Three 5 mm steel rods cross the wrist of a robot hand, and each end must be held by something that a student can tighten with bare fingers or a spanner. The rod stands 7 mm out of a flat plastic bracket, through a 5.3 mm hole, and is threaded M5 over its last 9 mm; neighbouring rods are at least 24 mm apart, and nothing may stand more than 15 mm off the bracket. It only keeps the rod from sliding and turning, indoors. Thirty are needed a year.

A thread printed in plastic would strip after a few turns, so I trap a standard steel M5 nut in a printed PLA knob. The outside is a hexagon 15.5 mm across flats and 10 mm long, which fingers and a spanner both hold, with its outer edges bevelled by 1.2 mm.

The nut slides in from one corner, through a slot 8.3 mm wide and 5 mm high, and the rod then locks it there. Between nut and bracket is a floor of 1.6 mm, which is only squeezed as the knob is tightened. The nut ends at most 6.6 mm from the bracket, so the 7 mm of rod fills its whole thread. The bore is 5.6 mm wide and stops after 8 mm, which leaves the outer end closed. Beside the nut's flats 3.6 mm of wall remains to turn it. I print it on its outer end, with support in the nut's slot, under the 1.6 mm floor.

The model, in FreeCAD:

```python
"""Knob."""

import math

import FreeCAD as App
import Part
from FreeCAD import Vector

NUT_AF, NUT_T = 8, 4.7  # ISO 4032 M5
SLIP = 0.3  # round a pin, rod or nut in a hole that is left as printed
BOX_OUT = 52.5
ROD_D = 5
ROD_HALF = 59.5
KNOB_AF, KNOB_L, KNOB_FLOOR = 15.5, 10, 1.6


def hexagon(af, z, length):
    """A hexagonal prism from height z up, with a corner at +X; af is its width across flats."""
    r = af / 2 / math.cos(math.radians(30))
    points = [Vector(r * math.cos(math.radians(a)), r * math.sin(math.radians(a)), z) for a in range(0, 360, 60)]
    return Part.Face(Part.makePolygon(points + points[:1])).extrude(Vector(0, 0, length))


knob = hexagon(KNOB_AF, 0, KNOB_L)
top_edges = [e for e in knob.Edges if abs(e.CenterOfMass.z - KNOB_L) < 1e-4]
knob = knob.makeChamfer(1.2, top_edges)

# the nut slides in from the corner at +X, and the rod locks it there
nut = hexagon(NUT_AF + SLIP, KNOB_FLOOR, NUT_T + SLIP)
slot = Part.makeBox(KNOB_AF, NUT_AF + SLIP, NUT_T + SLIP, Vector(0, -(NUT_AF + SLIP) / 2, KNOB_FLOOR))
knob = knob.cut(nut.fuse(slot).removeSplitter())

knob = knob.cut(Part.makeCylinder(ROD_D / 2 + SLIP, ROD_HALF - BOX_OUT + 1))

result = knob.removeSplitter()
Part.show(result)
```
